A microscope slide is held in a corner and moved about under the objective. This flat holder forms the corner. x is right and y back from the optical axis with the stage centred, z up from the bench.

- Slides: 76 x 26 mm, 1 to 1.2 mm thick, lying on the stage at z = 149. Their rear right corner belongs at x = 23, y = 24.
- It rides on a cross bar with its top at z = 149.3, 13.9 mm wide, centred on y = 39, from x = -58 to 78. The holder must come off for cleaning.
- A sprung finger pivots at x = -73, y = 35, swings 30° and pushes the slide home with about 1 N. Carry its pivot and stop.
- The stage moves 20 mm forward, and the bar 19 mm to the left and 51 mm to the right. Objective noses are 13 mm across. The 40X tapers to 7 mm over its last 2.1 mm, the 100X to 5.6 mm over its last 2.55 mm; in focus their tips are 0.7 and 0.25 mm above the slide.
- A 1 mm scale on the stage begins at y = 48.8; read it to 0.1 mm.
- Wiped with 70% ethanol.
- 20,000 a year.

Everything the holder does lies in one plane, so it is blanked from sheet. Stainless steel 304 stands the ethanol without any coating that could wear at the slide's edge. At 1.5 mm thick and 0.3 mm above the stage, it meets the slide's edge over at least 0.7 mm.

The slide's long edge rests on two lands at y = 24, and its end on a jaw at x = 23. The corner between them is cut away, because a rounded inside corner would hold the sharp glass off its seats.

Between the lands the edge steps back 5 mm. With the stage fully forward it is still 29 - 20 = 9 mm from the optical axis, outside the nose's 6.5 mm radius.

The lands and the jaw come nearer, to 24 - 20 = 4 mm and 23 - 19 = 4 mm, and clear only because the noses taper. The holder's top is 150.8 - 150 = 0.8 mm above a 1 mm slide. At that height the 40X has a radius of 3.5 + 0.1 x 3 / 2.1 = 3.64 mm and the 100X one of 2.8 + 0.55 x 3.7 / 2.55 = 3.60 mm. That leaves 0.36 mm, so neither a thicker sheet nor more travel is free.

Two 3.3 mm holes take thumbscrews into the bar. The finger's pivot screw is countersunk from below, as a head there would scrape the stage. A reamed hole beside it holds the stop pin.

The rear edge ends 0.3 mm before the scale and carries an engraved vernier with steps of 0.9 mm.

The model, in CadQuery:

```python
"""Slide holder."""

from math import cos, radians, sin
import cadquery as cq

BAR_TOP = 149.3
TICK = 0.15  # depth of the engraving
TICK_L = 3.5
HOLDER_T, PIVOT, JAW = 1.5, (-73, 35), (23, 24)  # the corner takes a 76 x 26 slide, ISO 8037
HOLDER = [(32, 6, 2), (32, 48.5, 2), (-81.5, 48.5, 10), (-81.5, 27.5, 7), (-59, 27.5, 3), (-55, JAW[1], 2), (-38, JAW[1], 2),
          (-32, 29, 2), (6, 29, 2), (12, JAW[1], 2), (19, JAW[1], 0.8), (20, JAW[1] + 3, 1.5), (25, JAW[1] + 3, 2), (25, JAW[1] - 2, 1.5),
          (JAW[0], JAW[1] - 3, 0.8), (JAW[0], 6, 2)]
HOLDER_SCREWS, X_VERNIER = [(17, 40), (-42, 40)], ((-1, 44.9), 0.9, 11)
FINGER_AIM = -64
FINGER_PIN = (PIVOT[0] - 6.4 * cos(radians(FINGER_AIM)), PIVOT[1] - 6.4 * sin(radians(FINGER_AIM)))

# Plate with rounded corners
holder = (
    cq.Workplane("XY", origin=(0, 0, BAR_TOP))
    .polyline([(u, v) for u, v, r in HOLDER])
    .close()
    .extrude(HOLDER_T)
)
for u, v, r in HOLDER:
    corner = cq.selectors.NearestToPointSelector((u, v, BAR_TOP + HOLDER_T / 2))
    holder = holder.edges("|Z").edges(corner).fillet(r)

# Screw holes, finger pin and the pivot bolt, countersunk from below
holder = (
    holder.faces(">Z").workplane(origin=(0, 0, 0))
    .pushPoints(HOLDER_SCREWS)
    .hole(3.3)
)
holder = (
    holder.faces(">Z").workplane(origin=(0, 0, 0))
    .pushPoints([FINGER_PIN])
    .hole(2.03)
)
holder = (
    holder.faces("<Z").workplane(origin=(*PIVOT, BAR_TOP))
    .cskHole(2.2, 4.5, 90)
)

# Vernier
first, step, count = X_VERNIER
tick = (
    cq.Workplane("XZ", origin=(*first, BAR_TOP + HOLDER_T))
    .polyline([(0, -TICK), (2 * TICK, TICK), (-2 * TICK, TICK)])
    .close()
    .extrude(-TICK_L)
)
for k in range(count):
    holder = holder.cut(tick.translate((step * k, 0, 0)))

result = holder
```
